Four cameras look out from a housing on top of a robot's mast, one to each side. Its sides are to be closed by four equal pieces, 240 a year.

Datum: the housing's vertical axis and the top of its floor.

- The aluminium floor is 160 mm square, with 11 mm cut off each corner. From the middle of each side a tongue, 48 mm wide at its root, reaches out to 97 mm from the axis. On it lies a pad, 40 mm wide and 5 thick, that carries the camera and begins 80.5 mm from the axis.
- Each camera is 88 wide and 90 high with 18 mm corners. It is centred 50 mm up, and its face stands 113 mm from the axis.
- A foam frame seals each camera from inside. It needs a flat land out to 5 mm round the camera.
- The cap's underside is 105 mm up. A 3 mm foam ring hangs under it and should be squeezed by a third.
- Rain, wind and sun. Nothing leans on it except a hand that pushes the mast.

With its cut corners the housing has eight faces. If each piece takes one side and one corner, four equal pieces close it with four folds and four upright welds, instead of eight welds. The fold is 45 degrees.

The piece is 103 mm high. That leaves 2 mm under the cap, so the 3 mm foam is squeezed by the third that was asked for.

The camera's opening is 89 x 91 mm, 0.5 mm clear all round, so the camera goes through after painting. A closed strip of 4.5 mm remains below it and 7.5 above. Both are narrow, but they let the foam bear on metal all round, and the floor weld stiffens the lower one. That weld must lie outside, since the foam reaches down to the floor inside. On the tongue, though, the camera's pad begins only 0.5 mm from the wall, and a 2 mm fillet doesn't fit beside a square edge. So the pad's designer is asked for a 3 mm bevel, at 45 degrees, along its lower edge toward the wall. It clears the fillet by 1 mm, and the pad goes on after welding.

It is 2 mm 5052-H32, which welds to the aluminium floor and needs only the laser and the brake. Paint follows after welding.

The model, in build123d:

```python
"""Lantern wall. One side and one corner of the mast housing."""

from math import radians, tan
from build123d import *

SHEET = 2
BEND_RADIUS = 2
CORNER_GAP = 0.4
CORNER_RELIEF = 1.5
GASKET_SQUEEZED = 2
CAMERA_WIDTH = 88
CAMERA_HEIGHT = 90
CAMERA_CORNER = 18
LANTERN = 80
LANTERN_CHAMFER = 11
LANTERN_HEIGHT = 105
MAST_CAMERA_PAD = (15, 40, 5)
MAST_CAMERA_Z = MAST_CAMERA_PAD[2] + CAMERA_HEIGHT / 2


def edges_of(corners):
    return list(zip(corners, corners[1:] + corners[:1]))


def normal_of(corners):
    return sum((Vector(a).cross(Vector(b)) for a, b in edges_of(corners)), Vector()).normalized()


def skin_of(facets, outward):
    """Flat facets that share edges, all turned to run anticlockwise seen from outside. The first looks outward."""
    first, *rest = facets
    skin = {first: facets[first][::1 if normal_of(facets[first]).dot(Vector(outward)) > 0 else -1]}
    while rest:
        laid = {edge for corners in skin.values() for edge in edges_of(corners)}
        name, way = next((n, way) for n in rest for way in (1, -1) if any((b, a) in laid for a, b in edges_of(facets[n][::way])))
        skin[name] = facets[name][::way]
        rest.remove(name)
    return skin


def fold(skin, names=None):
    """Sheet metal feature: the named facets of a skin as one piece, each bent from the first earlier one that it meets.
    Edges that meet any other facet are set back for an outside corner weld."""
    names = list(names or skin)
    normals = {name: normal_of(corners) for name, corners in skin.items()}
    meets = lambda a, b: [other for other in skin if (b, a) in edges_of(skin[other])]
    parent = {name: next(n for n in names if any(n in meets(*e) for e in edges_of(skin[name]))) for name in names[1:]}
    lines = {}
    for name in names:
        rims = []
        for a, b in edges_of(skin[name]):
            along = (Vector(b) - Vector(a)).normalized()
            bent = [n for n in meets(a, b) if parent.get(n) == name or parent.get(name) == n]
            other, angle, back = next(iter(bent + meets(a, b)), None), 0, 0
            if other:
                angle = normals[name].get_angle(normals[other]) * (1 if normals[name].cross(normals[other]).dot(along) > 0 else -1)
                back = (SHEET * (angle > 0) + BEND_RADIUS * bool(bent)) * tan(radians(abs(angle)) / 2)
                back += CORNER_GAP / 2 * (other in names and not bent)
            inward = normals[name].cross(along)
            rims.append(dict(corner=Vector(a), along=along, inward=inward, back=back, bent=bent, angle=angle))
        for p, q in edges_of(rims) + edges_of(rims[::-1]):
            if p["bent"] and p["along"].dot(q["along"]) > 0.999:
                q["back"] = max(p["back"], q["back"])
        corners = []
        for p, q in edges_of(rims):
            p["end"], q["start"] = q["corner"] + p["inward"] * p["back"], q["corner"] + q["inward"] * q["back"]
            if abs(lean := p["along"].dot(q["inward"])) > 1e-6:
                p["end"] = q["start"] = p["end"] + p["along"] * ((q["start"] - p["end"]).dot(q["inward"]) / lean)
            corners += [p["end"], q["start"]][:1 + ((p["end"] - q["start"]).length > 1e-6)]
        extrude(Face(Wire.make_polygon(corners)), SHEET, dir=-normals[name])
        lines.update({(name, rim["bent"][0]): (rim, rims[k - 1], rims[(k + 1) % len(rims)]) for k, rim in enumerate(rims) if rim["bent"]})
    for name, base in parent.items():
        (rim, before, after), (mate, _, _), normal = lines[base, name], lines[name, base], normals[base]
        reach = lambda point: (point - rim["start"]).dot(rim["along"])
        first = max(CORNER_RELIEF * bool(before["bent"]), reach(mate["end"]))
        last = min(reach(rim["end"]) - CORNER_RELIEF * bool(after["bent"]), reach(mate["start"]))
        a, b = (rim["start"] + rim["along"] * s for s in (first, last))
        centre = a - normal * (SHEET + BEND_RADIUS) if rim["angle"] > 0 else a + normal * BEND_RADIUS
        edge = Face(Wire.make_polygon([a, b, b - normal * SHEET, a - normal * SHEET]))
        add(Solid.revolve(edge, abs(rim["angle"]), Axis(centre, rim["along"] * rim["angle"])))


flat, top = LANTERN - LANTERN_CHAMFER, LANTERN_HEIGHT - GASKET_SQUEEZED
line = [(flat, -LANTERN), (LANTERN, -flat), (LANTERN, flat), (flat, LANTERN), (-flat, LANTERN)]
facets = {k + 1: [(*a, 0), (*b, 0), (*b, top), (*a, top)] for k, (a, b) in enumerate(zip(line, line[1:]))}
with BuildPart() as wall:
    fold(skin_of(facets, (1, 0, 0)), [2, 3])
    with BuildSketch(Plane.YZ.offset(LANTERN)):
        with Locations((0, MAST_CAMERA_Z)):
            RectangleRounded(CAMERA_WIDTH + 1, CAMERA_HEIGHT + 1, CAMERA_CORNER)
    extrude(amount=-SHEET, mode=Mode.SUBTRACT)

result = wall.part
```
